Two walls of a folded card tray meet at an upright corner and want to spring apart; this part ties them. From the axis of the corner's rounding, both outer wall faces lie 0.50 mm away, and a covering glued on later has its inner face at 0.52 mm, so the tie mustn't show through it. The covering's own folds end 1.1 mm above the box's underside and begin again at 50.52 mm, and the part must stay between them. Someone may lift the full box, 4.5 N, by one corner, at down to -196 °C. The dry box must also stand 121 °C. With four corners to a box, the yearly need is 800,000.

A tie that loads its glue in shear can be very thin, so this is a length of heat-seal kraft paper tape, die-cut and pressed hot round the corner. Its glue must be a grade that softens only at 140 °C or more, since one that melts below 121 °C would let the corner spring open in the heat. It is 0.05 mm thick. The gap under the covering is only 0.02 mm, so the press sinks the tape 0.03 mm into the card and its outer face comes flush at 0.52 mm.

Each leg is 9 mm long and the tape stands 49.2 mm high, which gives at least 420 mm² of bond on each wall. The whole 4.5 N on one leg is 4.5 / 420 = 0.01 MPa. The tape runs from 1.2 to 50.4 mm above the underside, 0.1 mm clear of the covering's folds at both ends.

CAD program (CadQuery, mm):

```python
"""Base stay. The z axis is the axis of the corner's rounding; z = 0 is the tape's foot, 1.2 mm above the box's underside."""

import cadquery as cq

BOARD = 0.8  # white-lined chipboard of base and lid: the thickest that leaves the vials their width and the lid its play
PAPER = 0.1  # wraps, hinge strip and the cloth of the inner hinge
TAPE = 0.05  # heat-seal corner tape, pressed into the board until it lies in the glue line
GLUE = 0.02  # under all paper
SKIN = PAPER + GLUE
CORNER = 0.5  # radius of the upright corners
HEEL = 1.0  # inside radius of a wrap round the floor or top; it bridges the board's fold as it would an open score
FOOT = PAPER + HEEL  # where that radius ends
TUCK = 0.15  # inside radius of the paper over a cut edge of board
STAY_LEG = 9  # tape 19 wide
MARGIN = 0.1  # between a lap or stay and the folds above and below it
DEPTH = 50  # clear height of the standard cryobox
SEAT = 0.15  # between the rear rim and the lid's top, room for the inner hinge
FLOOR = SKIN + BOARD
RIM = FLOOR + DEPTH - SEAT
HEAD = RIM - PAPER - TUCK  # where the wrap turns over the rim
LAP_FOOT = FOOT + MARGIN
STAY_RADIUS = CORNER + GLUE - TAPE
STAY_OUTER = STAY_RADIUS + TAPE

tape = (
    cq.Workplane("XY")
    .moveTo(STAY_RADIUS, -STAY_LEG)
    .lineTo(STAY_RADIUS, 0)
    .tangentArcPoint((0, STAY_RADIUS), relative=False)
    .lineTo(-STAY_LEG, STAY_RADIUS)
    .lineTo(-STAY_LEG, STAY_OUTER)
    .lineTo(0, STAY_OUTER)
    .tangentArcPoint((STAY_OUTER, 0), relative=False)
    .lineTo(STAY_OUTER, -STAY_LEG)
    .close()
    .extrude(HEAD - MARGIN - LAP_FOOT)
)

result = tape
```
